At the end of a belt conveyor, cartons (140 x 102 mm, 1 kg) run onto a table and are pushed to the left. Design that table's top, 20 a year.

X is from the belt's middle, positive to the right; Y from the rear rail's centre line, positive to the front; Z from the rail tops.
- Rails: 40 mm wide, at Y 0 and Y 58, from X −327 to X 325. Bonding tape holds the top to them.
- Belt: turns round an axis at Y −48, Z −22, with an outer radius of 24. The carton must step down from it.
- Pusher lever: 9.5 mm thick, stands up through the top at Y 29 and travels from X 100.5 to X −59.5. Above the top, from Z 6, its pusher reaches 18.5 mm to the left of the lever's axis, and the pusher's arm 9.5 mm to the right. A finger must not be trapped at either end.
- Sensor: looks up from below. Its body has its middle at X −150 and lies from Y 20 to Y 31; its lens, 12 mm along X and 7 mm along Y, has its middle at X −145, Y 25.5.

Cartons must not fall off the left end. Operators reach in from the front.

The belt governs the rear edge. The belt's top is at Z 2.0, so a 1.52 mm sheet gives a step down of about 0.5 mm. The bonding tape takes its thickness from that step: 0.2 mm at most leaves about 0.3 mm, while foam tape of 0.5 mm would leave none. The edge runs back to Y −34, where the belt has already curved away and the gap is 2 mm. It stays flat, because a fold there would hit the belt.

The front edge folds down 23 mm over the front rail and hides the cut edge from the operator's hands. The left end folds up 16 mm as a lip that stops cartons.

The lever's slot is 12 mm wide, about 1.2 mm clear on each side, and lies in the 18 mm gap between the rails. The pusher and its arm reach past the lever and pass over 188 mm in its 160 mm of travel. The slot is 240 mm long, from X −104 to X 136, so 26 mm stays free beyond them at each end, enough for a finger. A slot of 220 mm, centred on the lever's travel, would leave about 25 mm beside the lever, but under the pusher and its arm only 11.5 mm at the left end and 20.5 mm at the right. A carton on its way left still sweeps over the slot's left end and the sensor's window and can press a finger in either, so the machine also needs a guard that keeps hands off both while the pusher moves. A 20 x 12 mm window lets the sensor see a waiting carton. Its middle lies over the lens, at X −145, which leaves 4 mm free at each end of the lens. Over the middle of the sensor's body, at X −150, the window would end at X −140, and the sheet would cover the last 1 mm of the lens, so that stray light from the sheet might pass for a carton.

All openings are laser cut in the flat 5052-H32 sheet before the two folds.

CAD program (CadQuery, mm):

```python
"""Outfeed deck. It is fitted upside down, so its y runs to the front from the rear rail's centre line, and its z runs down from the top face, which lies 1.52 above the rail tops."""

import cadquery as cq

PROFILE = 40
HALF = PROFILE / 2
HEAD_Y = -345
EYE_BODY = (20, 11, 31)
EYE_BEAM = 5  # the sensor's lens lies so far to the right of its body's middle
SHEET_T = 1.52
SKIRT = 23
OUTFEED_X = (-327, 325)
OUTFEED_YS = (-393, -451)
DECK_NOSE_Y, DECK_LIP, DECK_SLOT_W, DECK_SLOT_SPARE = HEAD_Y - 14, 16, 12, 26  # the deck begins 2 mm from the belt and ends in a lip; the slot runs 26 past the pusher and its arm at each end, for a finger
FULL_EYE_X, FULL_EYE_WINDOW = -150, (20, 12)  # a sensor under the deck holds the diverter until the last carton is taken
DIVERT_STROKE = 160
LEVER_Y = sum(OUTFEED_YS) / 2
LEVER_X = 100.5
PUSHER_REACH = (18.5, 9.5)  # the pusher to the left of the lever's axis, and its arm to the right


def middle(ends):
    return (ends[0] + ends[1]) / 2


def span(ends):
    return abs(ends[1] - ends[0])


rear, swept = OUTFEED_YS[0], (LEVER_X - DIVERT_STROKE - PUSHER_REACH[0], LEVER_X + PUSHER_REACH[1])  # what pusher and arm pass over
left, right = OUTFEED_X
front, back = rear - DECK_NOSE_Y, span(OUTFEED_YS) + HALF + SHEET_T
inner = SHEET_T
outer = inner + SHEET_T
flat_left, flat_back = left + outer, back - outer  # where the bends begin

# the sheet with the skirt bent up at its back
skirted = (
    cq.Workplane("YZ", origin=(flat_left, 0, 0))
    .moveTo(front, 0)
    .lineTo(flat_back, 0)
    .tangentArcPoint((back, outer), relative=False)
    .lineTo(back, SKIRT)
    .lineTo(back - SHEET_T, SKIRT)
    .lineTo(back - SHEET_T, outer)
    .tangentArcPoint((flat_back, SHEET_T), relative=False)
    .lineTo(front, SHEET_T)
    .close()
    .extrude(right - flat_left)
)

# the sheet with the lip bent down at its left end
lipped = (
    cq.Workplane("XZ", origin=(0, flat_back, 0))
    .moveTo(right, SHEET_T)
    .lineTo(flat_left, SHEET_T)
    .tangentArcPoint((left, -inner), relative=False)
    .lineTo(left, -DECK_LIP)
    .lineTo(left + SHEET_T, -DECK_LIP)
    .lineTo(left + SHEET_T, -inner)
    .tangentArcPoint((flat_left, 0), relative=False)
    .lineTo(right, 0)
    .close()
    .extrude(flat_back - front)
)

slot = (
    cq.Workplane("XY", origin=(middle(swept), rear - LEVER_Y, 0))
    .slot2D(span(swept) + 2 * DECK_SLOT_SPARE, DECK_SLOT_W)
    .extrude(SHEET_T)
)

window = (
    cq.Workplane("XY", origin=(FULL_EYE_X + EYE_BEAM, HALF + EYE_BODY[1] / 2, 0))
    .rect(*FULL_EYE_WINDOW)
    .extrude(SHEET_T)
    .edges("|Z")
    .fillet(3)
)

result = skirted.union(lipped).cut(slot).cut(window)
```
